- Bears the head of an M3 screw that pulls a motor outward to tension its belt.
- It stands on the flat 4 mm aluminium floor of a belt housing, which can be tapped.
- The screw runs parallel to that floor, 3 mm above it, on the housing's middle line. Its head is 5.5 mm across and 3 mm high, and faces the housing's open end.
- Measured from that end: the moving strip that the screw pulls comes as near as 7.5 mm. A cover closes the end at 0.
- The key must reach the screw with the cover off.
- Pull: 160 N, lasting.
- One per axis, 400 a year.

Between the strip and the cover there is 7.5 mm, and both the bearing wall and the screw's head must fit in it. A bar 7 mm high with a notch does this: 4 mm of wall under the head, and 3 mm of notch that sinks it. The notch is 9 mm wide, so the 5.5 mm head goes in freely.

The bar is 6 mm thick, which puts its middle on the screw's line. It is 30 mm long, with two M3 screws 20 mm apart into the housing's floor.

Under the notch the 3.4 mm hole leaves 2.6 x 4 mm of steel. As a beam on the two screws it sees 160 x 20 / 4 / 6.9 mm³ = 115 MPa, half the yield of S235.

The outline is laser cut from plate, the holes are drilled, and zinc keeps it from rusting.

The model, in CadQuery:

```python
"""Tension anchor. Bears the head of the screw that pulls the motor outward.

x from the housing's middle line, z from its floor, y from the bar's face toward the strip out to the cover; y = 0 lies 7.3 mm inside the open end.
"""

import cadquery as cq

STRIP_T = 6
ANCHOR_W, ANCHOR_H, ANCHOR_SEAT, ANCHOR_SCREW_Y = 30, 7, 4, 10
BOTH = (-1, 1)

half = [(ANCHOR_W / 2, 0), (ANCHOR_W / 2, ANCHOR_H), (4.5, ANCHOR_H), (4.5, ANCHOR_SEAT)]
anchor = (
    cq.Workplane("XY")
    .polyline(half + [(-x, y) for x, y in reversed(half)])
    .close()
    .extrude(STRIP_T)
    .edges("|Z")
    .fillet(1)
)

# screw holes
anchor = (
    anchor.faces(">Z")
    .workplane(origin=(0, 0, STRIP_T))
    .pushPoints([(s * ANCHOR_SCREW_Y, ANCHOR_H / 2) for s in BOTH])
    .hole(3.4)
)

# tension screw hole
anchor = anchor.faces("<Y").workplane(origin=(0, 0, STRIP_T / 2)).hole(3.4)

result = anchor
```
